When an instrument is carried and tipped, its ring transformer of 8.6 kg must stay on its seat, held from above by this part with up to 84 N. The transformer is 160 mm across with a 50 mm hole, and its edges are rounded by 12 mm, so its top is flat only between 37 and 68 mm from the axis; a 2 mm rubber ring, 150 mm outside and 40 mm inside, lies on it. An M8 bolt and its nut pull the part down onto a central spacer, 14 mm outside and 9 mm inside, which stops it when the rubber is pressed by 0.3 mm; 2,000 a year.

The part bridges from a small spacer in the middle to the flat top of the windings, so a flat disc is the simplest answer. It is cut by laser from 2 mm galvanised sheet and needs neither bending nor a tool.

Its diameter is 110 mm. It therefore covers the flat top from 37 to 55 mm from the axis, a band 18 mm wide, and keeps its edge well inside the rubber, away from the windings. The 9 mm hole centres it on the bolt.

The weakness is stiffness. The rubber pushes back far out from the spacer and bends the rim upward a little, so the squeeze there will be less than 0.3 mm. For holding 84 N that is acceptable, but the first pieces should be checked for a lasting dish.

CAD program (build123d, mm):

```python
"""Transformer plate."""

import math
from build123d import *

UP = (0, 0, 1)
RIGHT = (1, 0, 0)
BACK = (0, 1, 0)
ADD = Mode.ADD
CUT = Mode.SUBTRACT


def stand(point, way=UP):
    """The place of a piece whose own z axis points this way."""
    return Plane(origin=point, x_dir=BACK if way[0] else RIGHT, z_dir=way).location


def rods(points, way, d, length, mode=ADD, draft=0):
    """Cylinders from these points along a way; with draft they narrow as they go."""
    with Locations(*[stand(p, way) for p in points]):
        foot = (Align.CENTER, Align.CENTER, Align.MIN)
        if draft:
            Cone(d / 2, d / 2 - length * math.tan(math.radians(draft)), length, align=foot, mode=mode)
        else:
            Cylinder(d / 2, length, align=foot, mode=mode)


def holes(points, way, d, length):
    rods(points, way, d, length, CUT)


def stack(*steps):
    """A plain round body: steps of (diameter, from z, to z)."""
    for d, z0, z1 in steps:
        rods([(0, 0, z0)], UP, d, z1 - z0)


outside = 110
bore = 9
z0 = 0
z1 = 2

with BuildPart() as piece:
    stack((outside, z0, z1))
    holes([(0, 0, z0)], UP, bore, z1 - z0)

result = piece.part
```
